Oil leaves a motor's housing on one circle and must enter the gear set on a smaller one. This plate makes the change. It is clamped between housing and distributor plate, both 60 mm across.

- Below: five 6 mm passages on radius 22, at 54° and every 72°.
- Above: five 6 mm ports on radius 18, at the same angles.
- Two 6 mm feeds pass straight through on radius 22, at 18° and 162°.
- Three M7 screws pass on radius 22.5, at 90°, 234° and 306°, and line up the stack.
- A cardan shaft with 15.4 mm heads is dropped through the middle, which is the low-pressure case.
- The shaft's end face, 17.5 to 31.4 mm across, may rub on the underside with 700 N.
- The upper joint takes an O-ring 54 x 1.5. Leakage round all the screws must drain to the case here.
- 225 bar, mineral oil; 5,000 a year.

Two circles have to be joined inside a thin plate. Five holes come up on radius 22, and slots 6.35 mm wide and 3 deep in the top face lead inward to radius 18. In a 5 mm plate that leaves a 2 mm floor. The slots are a cutter wide, with rounded floor edges.

The plate is 42CrMo4, turned from bar, drilled, grooved, hardened and ground on both faces. Hard, flat faces seal metal to metal and take the rubbing of the shaft's end.

The centre hole is 16 mm, so the cardan's heads pass. The screw holes are 7.2 mm, close enough to line up the stack within 0.2 mm.

The O-ring lies in a groove 1.15 deep, a squeeze of 23%. Three notches, 0.9 deep, run from it across the screw holes to the centre hole. They drain the rim to the case, so port pressure can't force the joint open. About 5 mm of land separates each notch from the nearest channel.

The part in build123d (millimetres):

```python
"""Channel plate."""

from math import cos, radians, sin
from build123d import *

BODY_D = 60
SEAM = 0.3  # chamfer at every joint
PLATE_H = 5
CORD = 1.5
STACK_RING_D = 54
GROOVE_W, GROOVE_H = 2, 1.15  # 23% squeeze
NOTCH_W, NOTCH_H, NOTCH_R = 4.76, 0.9, 26  # each groove drains through the screw holes to the case, so port pressure can't spread over a joint
LOBES = 5
STACK_R = 22.5  # circle of the lobes; each lobe holds a screw or an oil feed
LOBE_ANGLES = [18 + k * 360 / LOBES for k in range(LOBES)]
VALLEY_ANGLES = [a + 180 / LOBES for a in LOBE_ANGLES]
FEED_ANGLES = [LOBE_ANGLES[0], LOBE_ANGLES[2]]  # ports A and B
BOLT_ANGLES = [a for a in LOBE_ANGLES if a not in FEED_ANGLES]
M7_CLEAR = 7.2
SLOT_FILLET = 0.76
OIL_D = 6
PASSAGE_R = 22
CHANNEL_W, CHANNEL_H, CHANNEL_R = 6.35, 3, 21.5
CHAMBER_PORT_R, CARDAN_HOLE_D = 18, 16
ON = (Align.CENTER, Align.CENTER, Align.MIN)


def polar(r, angle, z=None):
    xy = (r * cos(radians(angle)), r * sin(radians(angle)))
    return xy if z is None else (*xy, z)


def circle_of(r, angles, z=None):
    return [polar(r, a, z) for a in angles]


def turned(profile):
    """A solid of revolution from (radius, z) corners."""
    with BuildPart() as body:
        with BuildSketch(Plane.XZ):
            Polygon(*profile, align=None)
        revolve(axis=Axis.Z)
    return body.part


def disc(height, lower=SEAM, upper=SEAM):
    with BuildPart() as body:
        Cylinder(BODY_D / 2, height, align=ON)
        chamfer(body.edges().group_by(Axis.Z)[0], lower)
        chamfer(body.edges().group_by(Axis.Z)[-1], upper)
    return body.part


def ring_groove(r, width, low, high):
    return turned([(r - width / 2, low), (r + width / 2, low), (r + width / 2, high), (r - width / 2, high)])


def radial_slots(inner, outer, width, angles, z, depth, corner=0):
    with BuildPart() as slots:
        with BuildSketch(Plane.XY.offset(z)):
            with Locations(*[Rot(Z=a) * Pos((inner + outer) / 2, 0) for a in angles]):
                SlotCenterToCenter(outer - inner, width)
        extrude(amount=-depth)
        if corner:
            fillet(slots.edges().group_by(Axis.Z)[0], corner)
    return slots.part


def drained_groove(z, inner=STACK_R):
    """The O-ring lies against the outer wall; a notch opens the inner wall to each screw hole."""
    with BuildPart() as groove:
        add(ring_groove(STACK_RING_D / 2 + CORD - GROOVE_W / 2, GROOVE_W, z - GROOVE_H, z))
        add(radial_slots(inner, NOTCH_R, NOTCH_W, BOLT_ANGLES, z, NOTCH_H))
    return groove.part


def stack_layer(height, notch_from=STACK_R):
    """A disc with three screw holes, two oil feeds and an O-ring groove on top."""
    with BuildPart() as layer:
        add(disc(height))
        add(drained_groove(height, notch_from), mode=Mode.SUBTRACT)
        with Locations(*circle_of(STACK_R, BOLT_ANGLES, height)):
            Hole(M7_CLEAR / 2)
        with Locations(*circle_of(PASSAGE_R, FEED_ANGLES, height)):
            Hole(OIL_D / 2)
    return layer.part


with BuildPart() as plate:
    add(stack_layer(PLATE_H, CARDAN_HOLE_D / 2))  # here the notches run on to the centre hole, which is the case
    Hole(CARDAN_HOLE_D / 2)
    with Locations(*circle_of(PASSAGE_R, VALLEY_ANGLES)):
        Hole(OIL_D / 2)
    add(radial_slots(CHAMBER_PORT_R, CHANNEL_R, CHANNEL_W, VALLEY_ANGLES, PLATE_H, CHANNEL_H, SLOT_FILLET), mode=Mode.SUBTRACT)  # inward, to the chamber ports

result = plate.part
```
